Needed: 1,000 shin structures a year, one for each prosthetic leg. Origin on the knee axis, x along it, z up.
- Knee: a head 47 mm wide turns between two bushes pressed into 20 mm seats, with inner faces at x ±24 and 26 mm flanges outside.
- Damper: pivots 179 below the axis on two bushes in 20 mm seats, which reach in to x ±16.3 and have 22 mm flanges outside. Its barrel is 36 mm square, with a 50 mm wide flange on its back, and goes in from above. Its valve block and motor cover, 37 mm wide, reach 44 behind the axis. A 50 mm wide module on its back, from 109 below the axis upward, must come out rearward.
- Pylon: 30 mm tube on the vertical centre line, its top 194 below the axis, removable.
- Stops: the straight head meets a 38 × 11 × 3 pad with its top 1.8 below the axis, 20 to 31 in front. At 120 degrees its arms land 29 mm from the axis with 6.7 kN. Just before, they squeeze a second such pad by 0.8, 13 to 24 from the axis.
- Calf: a panel 33 wide and 46 high closes a window centred 174.5 below the axis.
- Sensors: two strain gauges, each 6 wide and 8 high, are glued side by side to a flat inside, 17 in front of the axis and 184 below it.
- Loads: 7.4 kN between the pivots; 1,200 N, 160 N m of bending and 35 N m of twist from the pylon.
- Outdoors, under trousers: at most 80 mm across.

One hollow piece has to hold two pivots, a tube and two stops in line. It is cast in A356 with a core and treated to T6; the seats are then machined, and masked while the rest is painted. The gauges' flat is masked too, as they must be glued to bare metal.

The shell is 4 mm thick and 71 mm across. Flat cheeks thicken it at the knee, where each seat is 5.8 mm long. With the arms on their stop, half of 6.7 + 1.2 kN presses there with 3,950 / (20 × 5.8) = 34 MPa. Conical bosses back the lower seats, which are 4 mm long and see 46 MPa from half of 7.4 kN. The upper calf is open behind, so the module comes straight out.

The pylon enters 40 mm and stops against a shoulder. A 1.5 mm slit behind it runs up into a window in the calf, so the clamp can close along its whole length under two M5 bolts.

A ledge across the front holds the pad in a pocket 1.8 mm deep. The pad stands 1.2 mm proud, and under overload the head lands on the rim. The ledge's back has a milled seat for the second pad and, below it, a milled flat on a rib for the arms.

CAD program (build123d, mm):

```python
"""Shin frame."""

import functools
import math
from bisect import bisect
from itertools import accumulate
from build123d import *

LEVER = 25
PIVOT_DROP = 179  # the damper's lower pivot under the knee axis
FLEXION = 120
CLEAR = {1.6: 1.8, 2: 2.2, 3: 3.4, 5: 5.5, 6: 6.6, 10: 10.5}
HEAD_NOSE = -1.8
EYE_R = 9
ARM_Z = -8
ARM_END = -LEVER - EYE_R
HUB_X = 23.4
LOWER_EYE_W = 30
EYE_THRUST = (18, 1)
THRUST_T = 0.5
FRAME_ROWS = [(-234, -25, 22, 20, 2.2), (-223, -27.5, 22.4, 21, 2.25), (-199, -34, 23.5, 23.6, 2.35), (-169, -43, 25.5, 27.8, 2.5), (-139, -48.5, 28, 31.8, 2.65),
              (-109, -51.5, 31, 34.5, 2.8), (-74, -50, 34, 35.3, 2.9), (-39, -46, 36, 34, 3), (-9, -41, 36.5, 32.4, 3.2), (26, -36, 35, 31, 3.2)]
FRAME_END, FRAME_WALL, FRAME_ROOM, MOUTH_R, MOUTH_OUT = FRAME_ROWS[0][0], 4, -191, 3, 0.8  # the lower edge is rounded; its arc runs out of the wall
BUMPER_T, BUMPER_W, BUMPER_R, BUMPER_Y, BUMPER_PLAY = 3, 38, 3, (20, 31), 0.3
LEDGE_Z, LEDGE_Y, BUMPER_Z = HEAD_NOSE - 1.2, (18, 28), HEAD_NOSE - BUMPER_T
STOP = Rot(FLEXION, 0, 0) * Pos(0, 0, ARM_Z)  # the arms' underside at full flexion
STOP_FLAT, STOP_SQUEEZE, STOP_RIB = (46, 12), 0.8, 1.5
STOP_FLATS = [(-18.8, STOP_SQUEEZE - BUMPER_T), (-29.5, 0)]  # y, z: the bumper's seat, and the land on a cast rib
LEDGE_BACK = [(-13.3, -1), (-24, -1), (-24.4, STOP_RIB), (ARM_END, STOP_RIB), (ARM_END - 10, -18)]
RIM_Z = -114
FRAME_OUTLINE = [(-70, FRAME_END - 10, 0), (50, FRAME_END - 10, 0), (50, LEDGE_Z, 0), (LEDGE_Y[1] - 0.5, LEDGE_Z + 7, -7), (0, 3, 20), (-118, -22, -100), (-54, RIM_Z + 20, -20), (-70, RIM_Z, 0)]
CHEEK_X, CHEEK_Z = 25.5, -18
PIVOT_BOSS, PIVOT_BOSS_X = 31, 19
GAUGE_Y = 17
GAUGE_Z = -184
PANEL_W = 33
PANEL_H = 46
PANEL_R = 14
PANEL_Y = -22
PANEL_Z = -174.5
PINCH_Y = -21
PINCH_Z = (-223, -208)
PINCH_SEAT = -8
PINCH_SCREW = 5
PINCH_WELL = 11
SLIT_W, SLIT_Y, SLIT_Z = 1.5, -12, FRAME_ROOM + 1  # the slit runs the whole length of the clamp, and out into the panel's window
KNEE_INSERT = (20, 26, HUB_X + THRUST_T + 0.1, 31.3)
PIVOT_INSERT = (20, 22, LOWER_EYE_W / 2 + EYE_THRUST[1] + 0.3, 23)
PYLON_D, PYLON_WALL = 30, 2  # the standard 30 mm pylon
PYLON_DEPTH, PYLON_LIP = 40, PYLON_D - 2 * PYLON_WALL  # it stands on a shoulder in the frame
PYLON_BORE = [(PYLON_D + 0.05, FRAME_END, 0.5), (PYLON_D + 0.05, FRAME_END + PYLON_DEPTH), (PYLON_LIP, FRAME_END + PYLON_DEPTH), (PYLON_LIP, FRAME_ROOM + 1)]


def expand(outline, closed_outward=None):
    """A turned outline with its chamfers drawn out: (radius, z, radius of the arc that ends there or 0). Its ends stand on square faces, which run toward the axis on an outside and away from it in a bore."""
    flat = [Vector(p[0] / 2, p[1]) for p in outline]
    face = Vector(1 if closed_outward else -1, 0)
    points = []
    for k, (p, row) in enumerate(zip(flat, outline)):
        if len(row) == 3:
            ways = [(flat[j] - p).normalized() if 0 <= j < len(flat) else face for j in (k - 1, k + 1)]
            points += [((p + way * row[2]).X, (p + way * row[2]).Y, 0) for way in ways]
        else:
            points.append((p.X, p.Y, row[3] if len(row) == 4 else 0))
    return points


def half_section(outline, bore=False):
    """The half section between the axis and a turned outline."""
    points = expand(outline, bore)
    points = [(0, points[0][1], 0), *points, (0, points[-1][1], 0), (0, points[0][1], 0)]
    with BuildSketch(Plane.XZ) as sketch:
        with BuildLine():
            for a, b in zip(points, points[1:]):
                RadiusArc(a[:2], b[:2], -b[2]) if b[2] else Line(a[:2], b[:2])
        make_face()
    return sketch.sketch


def round_pulleys(circles, plane=Plane.XY):
    """The outline that a belt takes round circles (x, y, radius), anticlockwise; a negative radius is hollow."""
    runs = []
    for (x0, y0, r0), (x1, y1, r1) in zip(circles, [*circles[1:], circles[0]]):
        out = math.atan2(y1 - y0, x1 - x0) - math.acos((r0 - r1) / math.hypot(x1 - x0, y1 - y0))
        runs.append((Vector(x0 + r0 * math.cos(out), y0 + r0 * math.sin(out)), Vector(x1 + r1 * math.cos(out), y1 + r1 * math.sin(out))))
    with BuildSketch(plane) as sketch:
        with BuildLine():
            for (a, b), (c, _) in zip(runs, [*runs[1:], runs[0]]):
                Line(a, b)
                if (c - b).length > 1e-6:
                    TangentArc(b, c, tangent=b - a)
        make_face()
    return sketch.sketch


def drilled(d, depth, point=True):
    """A hole that goes down from z = 0."""
    with BuildPart() as hole:
        revolve(half_section([(0.01, -depth - 0.3 * d), (d, -depth), (d, 0)] if point else [(d, -depth), (d, 0)]), Axis.Z)
    return hole.part


def facing(at, way):
    """A place whose +z points that way."""
    return Location(Plane(at, z_dir=way))


def section(x, y0, y1, z0, z1, n, mid, slope):
    """The outline across X at x: y0 to y1 wide at height mid, z0 to z1 high. n: 2 an ellipse, 3 full, 6 nearly square; (above, below). Both halves lean in from mid by slope, the draft."""
    y, half, edges = (y0 + y1) / 2, (y1 - y0) / 2, []
    for high, power in zip((z1 - mid, z0 - mid), n):
        lean = min(slope * abs(high), 0.6 * half)
        turns = [k * math.pi / 400 for k in range(401)]
        rise = [abs(math.sin(t)) ** (2 / power) if 0 < k < 400 else 0 for k, t in enumerate(turns)]
        fine = [(y + (half - lean * r) * math.copysign(abs(math.cos(t)) ** (2 / power), math.cos(t)), mid + high * r) for t, r in zip(turns, rise)]
        run = [0, *accumulate(math.dist(a, b) for a, b in zip(fine, fine[1:]))]
        spots = [(bisect(run, s := run[-1] * k / 12) - 1, s) for k in range(1, 12)]
        points = [fine[0], *(tuple(a + (b - a) * (s - run[i]) / (run[i + 1] - run[i]) for a, b in zip(fine[i], fine[i + 1])) for i, s in spots), fine[-1]]
        ways = [Vector(0, -lean, way * high).normalized() * (run[-1] / 12) for way in (1, -1)]
        edges.append(Edge.make_spline([Vector(x, *p) for p in points], ways, parameters=list(range(13)), scale=False))
    return Wire(edges)


def rounded(s, depth, how):
    """Rows that close the end s over depth: a barrel about "z", or "flat" with an edge of that radius."""
    x, y0, y1, z0, z1, n, mid = s
    y, out = (y0 + y1) / 2, []
    for f in (0.12, 0.2, 0.3, 0.4, 0.5, 0.6, 0.7, 0.8, 0.87, 0.93, 0.97, 0.99, 1):
        fy, fz = {"z": (f, 1 - (1 - f) ** 4 * 1.3), "flat": (1, 1)}[how]
        edge = abs(depth) * (1 - f) * (how == "flat")
        out.append((x + depth * (1 - math.sqrt(1 - f * f)), y + (y0 - y) * fy + edge, y + (y1 - y) * fy - edge, mid + (z0 - mid) * fz + edge, mid + (z1 - mid) * fz - edge, n, mid))
    return out


def even(rows):
    """Rows at even steps, on curves that pass through the given ones and never overshoot them."""
    flat = [(*r[:5], *(r[5] if isinstance(r[5], tuple) else (r[5], r[5])), r[6]) for r in rows]
    steps = [math.hypot(b[0] - a[0], max(abs(v - u) for u, v in zip(a[1:5], b[1:5]))) for a, b in zip(flat, flat[1:])]
    rates = [[(v - u) / h for u, v in zip(a, b)] for a, b, h in zip(flat, flat[1:], steps)]
    slopes = [rates[0], *([2 * p * q / (p + q) if p * q > 0 else 0 for p, q in zip(a, b)] for a, b in zip(rates, rates[1:])), rates[-1]]
    out, count = [], min(max(round(sum(steps) / 11), 20), 40)
    for i in range(count):
        s, k = i * sum(steps) / (count - 1), 0
        while k < len(steps) - 1 and s > steps[k]:
            s, k = s - steps[k], k + 1
        t, h = s / steps[k], steps[k]
        r = [(1 + 2 * t) * (1 - t) ** 2 * a + t * (1 - t) ** 2 * h * p + t * t * (3 - 2 * t) * b + t * t * (t - 1) * h * q for a, b, p, q in zip(flat[k], flat[k + 1], slopes[k], slopes[k + 1])]
        out.append((*r[:5], (r[5], r[6]), r[7]))
    return out


def body(rows, wall=0.0, start=None, end=None, draft=1.5, at=Plane.XY):
    """A smooth solid along X through rows (x, y0, y1, z0, z1, n, mid). start, end: (depth, how) closes that end. With wall: the room inside, which runs past an open end."""
    if wall:
        slope = lambda k, i: (rows[min(k + 1, len(rows) - 1)][i] - rows[max(k - 1, 0)][i]) / (rows[min(k + 1, len(rows) - 1)][0] - rows[max(k - 1, 0)][0])
        rows = [(r[0], *(r[i] + wall * math.hypot(1, slope(k, i)) * (1 if i % 2 else -1) for i in range(1, 5)), *r[5:]) for k, r in enumerate(rows)]
    for way, how in ((1, start), (-1, end)):
        first, rest = (rows[0], rows[1:]) if way > 0 else (rows[-1], rows[-2::-1])
        first = (first[0] + way * (wall if how else -bool(wall)), *first[1:])
        rows = ((rounded(first, way * max(how[0] - wall, 1), how[1]) if how else [first]) + rest)[::way]
    rows = even(rows)
    near = [(rows[max(k - 1, 0)], rows[min(k + 1, len(rows) - 1)]) for k in range(len(rows))]
    steep = [min(math.hypot(1, max(abs(b[1] - a[1]), abs(b[2] - a[2])) / (b[0] - a[0])), 4) for a, b in near]
    return Solid.make_loft([at * section(*r, math.tan(math.radians(draft)) * s) for r, s in zip(rows, steep)])


UPRIGHT = Plane((0, 0, 0), x_dir=(0, 0, 1), z_dir=(-1, 0, 0))  # rows along z


def over(z):
    return Pos(-150, -150, z) * Solid.make_box(300, 400, 400)


@functools.cache
def frame_body(wall=0.0):
    return body([(z, back, front, -w, w, n, 0) for z, back, front, w, n in FRAME_ROWS], wall, at=UPRIGHT)


@functools.cache
def frame_room():
    """The hollow of the frame, round its pads and bosses."""
    with BuildPart() as room:
        add(frame_body(FRAME_WALL) & over(FRAME_ROOM))
        with BuildSketch(Plane.XZ):  # flat cheeks round the axle
            Polygon((CHEEK_X, CHEEK_Z), (CHEEK_X + 10, CHEEK_Z - 20), (CHEEK_X + 10, 30), (CHEEK_X, 30), align=None)
            mirror(about=Plane.YZ)
        extrude(amount=60, both=True, mode=Mode.SUBTRACT)
        with BuildSketch(Plane.YZ):  # the bumpers' ledge, and the gauges' pad
            back = [tuple((STOP * Pos(0, y, z)).position)[1:] for y, z in LEDGE_BACK]
            Polygon((LEDGE_Y[1], LEDGE_Z), (LEDGE_Y[0], LEDGE_Z), *back, (back[-1][0], 30), (LEDGE_Y[1], 30), align=None)
            Polygon((GAUGE_Y, FRAME_ROOM - 1), (GAUGE_Y + 15, FRAME_ROOM - 1), (GAUGE_Y + 15, GAUGE_Z + 25), (GAUGE_Y, GAUGE_Z + 5), align=None)
        extrude(amount=40, both=True, mode=Mode.SUBTRACT)
        with Locations(*(facing((s * PIVOT_BOSS_X, 0, -PIVOT_DROP), (s, 0, 0)) for s in (1, -1))):
            Cone(PIVOT_BOSS / 2, PIVOT_BOSS / 2 + 1, 12, align=(Align.CENTER, Align.CENTER, Align.MIN), mode=Mode.SUBTRACT)
    return room.part


def panel_outline(play=0.0):
    with BuildSketch(Plane.XZ.offset(-PANEL_Y)) as sketch:
        with Locations((0, PANEL_Z)):
            RectangleRounded(PANEL_W - 2 * play, PANEL_H - 2 * play, PANEL_R - play)
    return sketch.sketch


def panel_prism(play=0.0):
    """The window in the calf; with play, the panel's drafted edge."""
    with BuildPart() as prism:
        extrude(panel_outline(play), 40, taper=0.6 if play else 0)
    return prism.part


def bumper_pocket():
    with BuildSketch(Plane.XY.offset(BUMPER_Z)) as sketch:
        with Locations((0, sum(BUMPER_Y) / 2)):
            RectangleRounded(BUMPER_W + 2 * BUMPER_PLAY, BUMPER_Y[1] - BUMPER_Y[0] + 2 * BUMPER_PLAY, BUMPER_R + BUMPER_PLAY)
    return sketch.sketch


def mouth_outline():
    z, back, front, half, fullness = FRAME_ROWS[0]
    return Face(UPRIGHT * section(z, back - MOUTH_OUT, front + MOUTH_OUT, -half - MOUTH_OUT, half + MOUTH_OUT, (fullness, fullness), 0, 0))


with BuildPart() as mouth:
    extrude(mouth_outline(), 2 * MOUTH_R, dir=(0, 0, 1))
    fillet(mouth.faces().sort_by(Axis.Z)[0].edges(), MOUTH_R)
with BuildPart() as frame:
    add(frame_body())
    add(over(FRAME_END - 1) - over(FRAME_END + MOUTH_R) - mouth.part, mode=Mode.SUBTRACT)
    add(frame_room(), mode=Mode.SUBTRACT)
    extrude(round_pulleys(FRAME_OUTLINE, Plane.YZ), 50, both=True, mode=Mode.INTERSECT)
    add(panel_prism(), mode=Mode.SUBTRACT)
    for z, (seat, flange, _, spot) in ((0, KNEE_INSERT), (-PIVOT_DROP, PIVOT_INSERT)):
        with Locations(facing((0, 0, z), (1, 0, 0))):
            Hole(seat / 2, 50)
        with Locations(*(facing((s * spot, 0, z), (-s, 0, 0)) for s in (1, -1))):
            add(drilled(flange + 0.5, 10, False), mode=Mode.SUBTRACT)
    revolve(half_section(PYLON_BORE, True), Axis.Z, mode=Mode.SUBTRACT)
    extrude(bumper_pocket(), LEDGE_Z - BUMPER_Z + 3, mode=Mode.SUBTRACT)
    for y, z in STOP_FLATS:
        with BuildSketch(Plane(STOP * Pos(0, y, z))):
            SlotOverall(*STOP_FLAT)
        extrude(amount=2 * BUMPER_T, mode=Mode.SUBTRACT)
    with Locations((0, SLIT_Y, SLIT_Z)):
        Box(SLIT_W, 40, 50, align=(Align.CENTER, Align.MAX, Align.MAX), mode=Mode.SUBTRACT)
    with BuildSketch(Plane.YZ.offset(PINCH_SEAT)):  # the scoops for the pinch bolts' heads
        for z in PINCH_Z:
            SlotCenterPoint((PINCH_Y - 10, z), (PINCH_Y, z), PINCH_WELL)
    extrude(amount=-20, mode=Mode.SUBTRACT)
    for way, d in ((1, CLEAR[PINCH_SCREW]), (-1, PINCH_SCREW)):
        with Locations(*(facing((0, PINCH_Y, z), (way, 0, 0)) for z in PINCH_Z)):
            add(drilled(d, 25, False), mode=Mode.SUBTRACT)

result = frame.part
```
